Small trucks carry a hand-pushed crane bridge inside a steel track. Each truck is an upright plate with wheels on both sides; design the wheel.

Distances are from the track's middle, outward:
- plate face at 6;
- axle collar, 24 in diameter, from 6 to 12, then the axle at 20 in diameter up to 17;
- sealed ball bearing 15 x 35 x 11, from 17 to 28, with a clip outside it that holds only the inner ring;
- running face from 11 to the wall at 35, with a radius of 5 in the corner, 32 below the axle.

The next axle is 110 away. A wheel carries 1.0 kN while rolling, and up to 2 kN for a moment when the bridge meets its buffers. It must roll easily and quietly, and stay tight on its bearing in damp air up to 40 °C. Yearly need: 1920.

Tightness on the bearing decides the material. Nylon swells in damp air and would let go of the ring; acetal hardly does. I turn the wheel from rod, with tread and bearing seat in one chucking so that they run true.

The axle's height fixes the diameter at 64. The tread is 16 wide and runs from 12 to 28, clear of the slot's edge and of the corner's radius. The seat is 34.82 for a 35 mm ring, 0.5% under, to keep some grip when warm and damp. It is 11 deep, so the bearing ends flush and the ring rests on a shoulder with a 30 mm bore, which also clears the axle's collar.

That shoulder keeps the wheel from moving outward, but inward only the press fit holds it. A 40 mm hub therefore reaches to 0.5 mm from the truck plate, and the wheel can't creep off its bearing. The edges of tread and seat have 1 mm chamfers.

CAD program (build123d, mm):

```python
"""Wheel. Its hub reaches nearly to the truck plate, so that the wheel can't creep off its bearing.
z runs outward along the axle, from the tread's inner edge, which lies 12 from the track's middle."""

from build123d import *

ACETAL_PRESS = 0.18  # round a ball bearing in a wheel or roller: 0.5%, so that the seat stays tight when warm and damp
TRUCK_T = 12
WHEEL_D = 64
WHEEL_W = 16
WHEEL_IN = 12
WHEEL_BORE = 30
WHEEL_HUB_D = 40
WHEEL_BEARING = (15, 35, 11)  # 6202, sealed
ON_FLOOR = (Align.CENTER, Align.CENTER, Align.MIN)


def step(d, start, end, mode=Mode.ADD):
    """A round length on the z axis."""
    with Locations((0, 0, start)):
        Cylinder(d / 2, end - start, align=ON_FLOOR, mode=mode)


def rims(piece, *circles):
    """The circular edges about the z axis that have these (diameter, z)."""
    round_edges = piece.edges().filter_by(GeomType.CIRCLE)
    return [e for e in round_edges for d, z in circles if abs(2 * e.radius - d) < 0.001 and (e.arc_center - Vector(0, 0, z)).length < 0.001]


seat, width, hub = WHEEL_BEARING[1] - ACETAL_PRESS, WHEEL_BEARING[2], TRUCK_T / 2 + 0.5 - WHEEL_IN
with BuildPart() as wheel:
    step(WHEEL_D, 0, WHEEL_W)
    step(WHEEL_HUB_D, hub, 0)
    step(WHEEL_BORE, hub, WHEEL_W, Mode.SUBTRACT)
    step(seat, WHEEL_W - width, WHEEL_W, Mode.SUBTRACT)
    chamfer(rims(wheel, (WHEEL_D, 0), (WHEEL_D, WHEEL_W), (seat, WHEEL_W)), 1)

result = wheel.part
```
